Hold a battery pack of 48 × 150 × 28 mm and 400 g inside a small tracked robot, so that it stays put when the robot drops off a 70 mm kerb and can still be taken out by hand. Four M3 posts stand on the robot's floor at 58 × 138 mm, centred under the pack, and their tops are 6.8 mm above it. The pack is held by two hook-and-loop straps, 20 mm wide and 1.2 mm thick, 80 mm apart; they must not pass through the floor, which keeps dust out. The yearly need is 300.

The straps have to go round something other than the floor, so a flat plate on the posts carries the pack and the straps pass beneath it. The posts leave 6.8 mm there for straps 1.2 mm thick.

The plate is 1.5 mm 5052 aluminium, laser-cut with no bends and left uncoated. It is as long as the pack, 150 mm, and 68 mm wide. That puts the screw heads beside the pack: a 5.5 mm head begins 26.2 mm from the centre, and the pack ends at 24 mm.

Four slots of 3 × 22 mm hug the pack's sides, so the straps pull straight down on it. They leave 1 mm at each edge of the strap, which limits how far the straps slide along the plate. The pack itself has no stop at its ends: lengthwise only friction holds it, so the straps must be pulled tight. At a pull of 20 N, the two straps press the pack down with 80 N, and with a friction of 0.2 above and below it they grip it with 32 N, eight times its weight. Off a kerb the robot lands on its tracks, and most of the blow goes down into the plate. The slots' corners have 1 mm radii and the outer corners 3 mm.

The part in OpenSCAD (millimetres):

```openscad
// Battery tray.

$fn = 96;

SHEET = 1.5;
CORNER_R = 3;
PACK = [48, 150, 28];
TRAY_W = 68;
TRAY_POSTS = [58, 138];
STRAP_PITCH = 80;
STRAP_T = 1.2;
STRAP_SLOT = [3, 22];
CLEAR_M3 = 3.4;

module rounded_rect(size, r) {
    offset(r = r)
        offset(delta = -r)
            square(size, center = true);
}

// Children at the four corners of a centred rectangle
module at_corners(pitch) {
    for (x = [-1, 1], y = [-1, 1])
        translate([x * pitch[0] / 2, y * pitch[1] / 2])
            children();
}

module tray() {
    linear_extrude(height = SHEET)
        difference() {
            rounded_rect([TRAY_W, PACK[1]], CORNER_R);
            at_corners(TRAY_POSTS)
                circle(d = CLEAR_M3);
            at_corners([PACK[0] + STRAP_T, STRAP_PITCH])
                rounded_rect(STRAP_SLOT, 1);
        }
}

tray();
```
